- Softens the end of a small air piston's closing stroke, where it meets a flat metal cap.
- Sits in the piston's rear end. From that end face: a lip 10.4 mm across and 0.8 deep, its mouth chamfered 0.3 mm, then an undercut 11.2 mm across down to a floor at 1.8 mm.
- Must stand 1 mm proud of the piston.
- A spring, 6.7 mm outside, passes through its middle.
- Air inside the spring's space has to reach the space around the bumper even when it is pressed on the cap.
- Pressed with up to 112 N, 180 times a minute, in grease, at -10 to 60 °C.
- 4,000 a year; replaceable without tools.

It must squeeze past a lip, then take millions of blows, so it is moulded in TPU of 95 Shore A, parted round its bead.

The ring is 2.8 mm thick: 1.8 mm sunk and 1 mm proud. Its 10.2 mm body clears the lip, and an 11.1 mm bead snaps behind it with 0.35 mm of hold all round. A 0.3 mm chamfer brings the bead's nose down to 10.5 mm, so it starts in the lip's chamfered mouth, 11 mm across.

The 7.2 mm hole leaves 0.25 mm around the spring. Two notches, 1.5 mm wide and 0.6 mm deep, cross the striking face; without them the ring would seal the spring's space against the cap.

About 36 mm² of face remains, so 112 N presses with 3.1 MPa.

CAD program (OpenSCAD, mm):

```openscad
// Bumper. Its striking face is z = 0, and z runs into the piston, whose end face lies at z = 1.

$fn = 96;
eps = 0.01;

BUMPER_D = 10.2;
BUMPER_BORE = 7.2;
BUMPER_T = 2.8;
// the bumper's bead snaps behind a lip in the piston
BEAD_D = 11.1;
BEAD_T = 0.8;
BEAD_LEAD = 0.3;
// notches in the bumper's face
VENT_W = 1.5;
VENT_DEPTH = 0.6;
VENTS = 2;

module ring() {
    rotate_extrude()
        polygon([
            [BUMPER_BORE / 2, 0],
            [BUMPER_D / 2, 0],
            [BUMPER_D / 2, BUMPER_T - BEAD_T],
            [BEAD_D / 2, BUMPER_T - BEAD_T],
            [BEAD_D / 2, BUMPER_T - BEAD_LEAD],
            [BEAD_D / 2 - BEAD_LEAD, BUMPER_T],
            [BUMPER_BORE / 2, BUMPER_T]
        ]);
}

module vents() {
    for (i = [0 : VENTS - 1])
        rotate([0, 0, 45 + i * 360 / VENTS])
            translate([0, -VENT_W / 2, -eps])
                cube([BUMPER_BORE, VENT_W, VENT_DEPTH + eps]);
}

difference() {
    ring();
    vents();
}
```
